Floor and end walls of an electrical box on a vehicle's rear deck. Positions in mm: x aft from the front wall's outer face, y right of the centreline, z above the deck.

- The lid supplies roof and sides: 247 wide inside, 150 long, underside at z 96.5.
- M4 screws pass through units and floor into the deck at (x, y): (107, 11), (107, −55), (128, −72), (128, −112), (63, 37), (33, −5), (103, 86), (63, 66), (131, 28), (131, 84).
- Circuit board on M3 standoffs with 4.2 shanks: x 15 and 75, y −111 and −21.
- Cable holes: 36 at (29, 95) in the floor; 28 at y 100, z 75 in front.
- Rear wall: 22 mm panel units at y −70, 25 and 85, z 60; a 6.35 aerial socket at y −22, z 36.
- A hand hits the stop button at y −70 with 150 N.
- 300 a year.

The lid brings roof and sides, so floor and two end walls remain: one strip bent twice to a U. It is laser-cut from 1.5 mm DC01, and all holes are cut in the flat. At 300 a year this needs no tool of its own.

The U is 246 mm wide, 0.5 mm clear of the lid on each side. Its walls end 0.8 mm under the roof, so that the lid drops on without forcing.

The floor has 4.5 mm holes, and the units' own screws clamp it to the deck. The board's standoffs are pressed into 4.2 mm holes, and the panel units sit in 22.3 mm holes.

A 150 N blow at 60 mm height gives 9 N m at the wall's foot. Spread over its whole width that is 9,000 / 92 mm³ = 98 MPa. The button sits off centre, so the peak is higher, and a hard blow is to be tested. Hands reach in during service, so the edges of the outline are broken 0.3 mm before the steel is powder coated.

The model, in build123d:

```python
"""Box base. Floor and end walls of the black box; a stop button, the isolator, the charge socket and the aerial sit in its rear wall. The front wall's outer face lies at x = 245, so take 245 off the model's x for the brief's; y = 0 is the centreline and z = 0 the deck, as there."""

import math
from collections import namedtuple
from build123d import *

UP, DOWN, FORE, AFT, LEFT, RIGHT = (Vector(v) for v in ((0, 0, 1), (0, 0, -1), (-1, 0, 0), (1, 0, 0), (0, -1, 0), (0, 1, 0)))
STANDING = (Align.CENTER, Align.CENTER, Align.MIN)
PITCH = {3: 0.5, 4: 0.7, 5: 0.8, 6: 1, 8: 1.25, 10: 1.5, 12: 1.75}
CLEAR = {3: 3.4, 4: 4.5, 5: 5.5, 6: 6.6, 8: 9, 10: 11}
EDGE_BREAK = 0.3  # on cut edges that a hand meets
Bore = namedtuple("Bore", "at way d depth kind", defaults=["drill"])  # kind: drill, ream, seat (flat floor), sink, or tapped: tap (through), blind, mouth (of a longer hole)
Unit = namedtuple("Unit", "at size ears sockets")  # a cased unit: the middle of its base, its size, its screw ears, and name: (point, way out)
TUBE = 25
DECK_Z = 310
TRAY_T = 2
SILL_Z = 137.5
BAY_FRONT = -45
BAY_REAR = 182.5
TRAY_X = (BAY_FRONT + TUBE, BAY_REAR - TUBE)
TRAY_Z = SILL_Z + TUBE / 2
DIFF_Y = 75
LID_FACE = 77
BEAM, SHEET_T = 30, 3
BASE_Z, WAIST_Z, ROOF_Z = DECK_Z + BEAM / 2, 633, 907
FLOOR_TOP, SHELF_TOP, ROOF_TOP = (z + BEAM / 2 + SHEET_T for z in (BASE_Z, WAIST_Z, ROOF_Z))
WAIST_END = 421
BOX_X, BOX_Y, BOX_TOP, BOX_T = (245, 395), 125, 408, 1.5
BOX_FLOOR = DECK_Z + BOX_T
PANEL_UNITS, PANEL_UNIT_Z, PANEL_HOLE = {"Stop button": -70, "Isolator": 25, "Charge socket": 85}, 370, 22.3  # IEC 60947-5-1 panel holes
AERIAL_AT = Vector(BOX_X[1], -22, 346)
BOARD_AT = (290, -66, DECK_Z + 10)
BOARD_HOLES = [(x, y) for x in (-30, 30) for y in (-45, 45)]
DECK_WAY, BOX_WAY = (274, 95), (100, 385)
DECK_WAY_D, GROMMET_D = 36, 28
ISOLATOR_H = 8
PHASES = {"U": 24, "V": 38, "W": 52}  # along the motor from its flange
MOTOR_SOCKETS = {**PHASES, "feedback": 80, "brake": 112}
UNITS = {
    "Traction battery": Unit((sum(TRAY_X) / 2, 0, TRAY_Z + TRAY_T), (160, 300, 92), [], {"plus": ((50, 102, 92), UP), "minus": ((50, 60, 92), UP), "charge": ((50, 86, 92), UP)}),
    "Traction driver": Unit((TRAY_X[1] + 17.5, -50, 160), (35, 110, 80), [(-40, 88), (40, 88)], {
        "plus": ((0, 55, 66), RIGHT), "minus": ((8, 55, 52), RIGHT), "can": ((10, 55, 38), RIGHT), "bus": ((-7, 55, 10), RIGHT), "link": ((-12.5, 55, 24), RIGHT),
        "brake": ((12, 20, 80), UP), "torque off": ((12, 2, 80), UP), "return": ((12, -16, 80), UP), **{name: ((17.5, 50 + DIFF_Y - LID_FACE - MOTOR_SOCKETS[name], 8), AFT) for name in (*PHASES, "feedback")}}),
    "Steering driver": Unit((TRAY_X[0] - 15, 0, 168), (30, 110, 70), [(-64, 35), (64, 35)], {"bus": ((0, 48, 70), UP), "link": ((0, 26, 70), UP), "encoder": ((0, -30, 70), UP), "motor": ((-15, -44, 39), FORE)}),
    "Steering fuse": Unit((TRAY_X[1] + 10, 90, 166), (20, 50, 24), [(-33, 5), (33, 5)], {"in": ((0.5, -25, 18), LEFT), "out": ((0.5, 25, 18), RIGHT)}),
    "Charge fuse": Unit((TRAY_X[1] + 10, 90, 212), (20, 50, 24), [(-33, 5), (33, 5)], {"in": ((0, -4, 24), UP), "out": ((10, 18, 12), AFT)}),
    "Control fuse": Unit((376, 56, BOX_FLOOR), (20, 40, 18), [(0, -28), (0, 28)], {"in": ((0, 4, 18), UP), "out": ((0, -10, 18), UP)}),
    "Stop station": Unit((WAIST_END + 32, 0, WAIST_Z - 35), (64, 64, 50), [(-44, 35), (44, 35)], {"in": ((0, 16, 0), DOWN)}),
    "Contactor": Unit((278, 25, BOX_FLOOR), (44, 44, 52), [(30, 12), (0, -30)], {"in": ((22, -6, 42), AFT), "out": ((0, 22, 40), RIGHT), "coil": ((-16, -22, 44), LEFT), "tap": ((8, -10, 52), UP), "torque off": ((-14, 22, 30), RIGHT)}),
    "Main fuse": Unit((328, 86, BOX_FLOOR), (24, 56, 20), [(20, 0), (-20, -20)], {"in": ((0, 16, 20), UP), "out": ((0, -16, 20), UP)}),
    "Control converter": Unit((364, -22, BOX_FLOOR), (44, 50, 20), [(-12, 33), (-12, -33)], {"plus": ((-10, 16, 20), UP), "minus": ((-18, 0, 20), UP), "out": ((-10, -18, 20), UP)}),
    "Receiver": Unit((364, -92, BOX_FLOOR), (36, 24, 14), [(9, 20), (9, -20)], {"out": ((-12, -4, 14), UP), "aerial": ((4, -4, 14), UP)}),
    "Computer": Unit((-216, 7, FLOOR_TOP + ISOLATOR_H), (350, 164, 174), [], {"net": ((-70, -82, 110), LEFT), "radar": ((112, -82, 20), LEFT), "supply": ((-6, 82, 128), RIGHT), "video": ((30, 82, 128), RIGHT), "can": ((96, 82, 34), RIGHT)}),
    "Equipment battery": Unit((74, -9, FLOOR_TOP), (172, 218, 139), [], {"out": ((-54, 109, 80), RIGHT)}),
    "Converter": Unit((-185, -117.5, SHELF_TOP), (220, 65, 36), [], {"in": ((-15, 0, 36), UP), "out": ((-110, 0, 14), FORE)}),
    "Network switch": Unit((20, -107.5, SHELF_TOP), (110, 65, 34), [(63, -22), (-30, 40.5)], {"supply": ((-44, -10, 34), UP), "computer": ((-30, 15.5, 34), UP), "lidar": ((42, 0, 34), UP), "router": ((10, 15.5, 34), UP), "navigation": ((22, -18, 34), UP)}),
    "Fuse box": Unit((-232, -40, SHELF_TOP), (114, 70, 58), [(-65, 0), (65, 0)], {"in": ((-4, 35, 42), RIGHT), "return": ((2, 35, 28), RIGHT), "computer": ((9, 35, 42), RIGHT), "converter": ((32, 0, 58), UP)}),
    "Terminal strip": Unit((-345, 50, SHELF_TOP), (36, 170, 28), [(-26, -60), (-26, 60)], {"in": ((0, -85, 14), LEFT), "switch": ((18, -70, 14), AFT), "router": ((18, -22, 14), AFT), "navigation": ((18, 50, 9), AFT), "lidar": ((18, 62, 21), AFT), "screen": ((18, 76, 14), AFT), "radar": ((-18, 20, 14), FORE)}),
    "Router": Unit((-55, 18, SHELF_TOP), (200, 130, 60), [(-65, 73), (65, 73)], {"supply": ((-100, 10, 14), FORE), "net": ((100, -58, 18), AFT)}),
    "Navigation unit": Unit((222, 5, SHELF_TOP), (150, 250, 62), [(-83, -60), (-83, 60), (83, -60), (83, 30)], {"supply": ((-75, 95, 9), FORE), "net": ((-75, -100, 18), FORE), "pulse": ((-75, -5, 40), FORE), "front": ((75, 75, 40), AFT), "rear": ((75, 60, 40), AFT)}),
    "Lidar box": Unit((-5, 0, ROOF_Z - BEAM / 2 - 35), (160, 100, 35), [], {"lidar": ((80, 20, 14), AFT), "supply": ((67, 15, 0), DOWN), "pulse": ((67, 0, 0), DOWN), "net": ((67, -15, 0), DOWN)}),
}
BOX_UNITS = ("Control converter", "Receiver", "Contactor", "Main fuse", "Control fuse")
BOX_UNIT_SCREWS = [(UNITS[name].at[0] + x, UNITS[name].at[1] + y) for name in BOX_UNITS for x, y in UNITS[name].ears]


def outline(corners, plane=Plane.XY):
    """A polygon; a corner's third number is its radius."""
    turning = sum(a[0] * b[1] - b[0] * a[1] for a, b in zip(corners, [*corners[1:], corners[0]]))
    with BuildSketch(plane) as sketch:
        Polygon(*[c[:2] for c in (corners if turning > 0 else corners[::-1])], align=None)
        for corner in corners:
            if len(corner) > 2:
                fillet(sketch.vertices().sort_by_distance((*corner[:2], 0))[0], corner[2])
    return sketch.sketch


def strip(path, thickness, radius):
    """The corners of a bent sheet's section, from its middle line and inner radius."""
    ways = [(Vector(b) - Vector(a)).normalized() for a, b in zip(path, path[1:])]
    faces = {1: [], -1: []}
    for point, before, after in zip(path, [ways[0], *ways], [*ways, ways[-1]]):
        normal = UP.cross(before + after).normalized()
        bend = before.cross(after).Z
        for side, corners in faces.items():
            p = Vector(point) + normal * (side * thickness / 2 / normal.dot(UP.cross(after)))
            corners.append((p.X, p.Y, radius + thickness * (side * bend < 0)) if abs(bend) > 1e-6 else (p.X, p.Y))
    return faces[1] + faces[-1][::-1]


def drill(holes):
    """Cuts the holes into the part being built. A blind thread has its core hole three pitches deeper."""
    for hole in holes:
        with Locations(Plane(hole.at, z_dir=hole.way)):
            Cylinder(hole.d / 2, hole.depth, align=STANDING, mode=Mode.SUBTRACT)
            if hole.kind == "blind":
                Cylinder((hole.d - PITCH[hole.d]) / 2, hole.depth + 3 * PITCH[hole.d], align=STANDING, mode=Mode.SUBTRACT)
            if hole.kind == "sink":
                Cone(hole.d, 0, hole.d, align=STANDING, mode=Mode.SUBTRACT)


def pierce(spots, d, plane=Plane.XY):
    """Round holes through the part being built, square to the plane."""
    with BuildSketch(plane) as sketch:
        with Locations(*spots):
            Circle(d / 2)
    extrude(sketch.sketch, 500, both=True, mode=Mode.SUBTRACT)


def break_edges(sheet, thickness, size):
    """Breaks the cut outline of the bent sheet being built, on both of its sides. With a size of 0 it stays square, as the laser leaves it."""
    across = lambda edge: math.isclose(edge.length, thickness, abs_tol=1e-4)
    rim = [face for face in sheet.faces() if any(map(across, face.edges()))]
    if size:
        chamfer([edge for face in rim for edge in face.edges() if not across(edge)], size)


edge = EDGE_BREAK

front, rear, top = BOX_X[0] + BOX_T / 2, BOX_X[1] - BOX_T / 2, BOX_TOP - DECK_Z - BOX_T - 0.8
with BuildPart() as base:
    extrude(outline(strip([(front, top), (front, BOX_T / 2), (rear, BOX_T / 2), (rear, top)], BOX_T, BOX_T), Plane.XZ), BOX_Y - BOX_T - 0.5, both=True)
    break_edges(base, BOX_T, edge)
    pierce(BOX_UNIT_SCREWS, CLEAR[4])
    pierce([(BOARD_AT[0] + x, BOARD_AT[1] + y) for x, y in BOARD_HOLES], 4.2)
    pierce([DECK_WAY], DECK_WAY_D)
    drill([Bore((BOX_X[1], y, PANEL_UNIT_Z - DECK_Z), FORE, PANEL_HOLE, BOX_T) for y in PANEL_UNITS.values()])
    drill([Bore(AERIAL_AT - UP * DECK_Z, FORE, 6.5, BOX_T)])
    drill([Bore((BOX_X[0], BOX_WAY[0], BOX_WAY[1] - DECK_Z), AFT, GROMMET_D, BOX_T)])

result = base.part
```
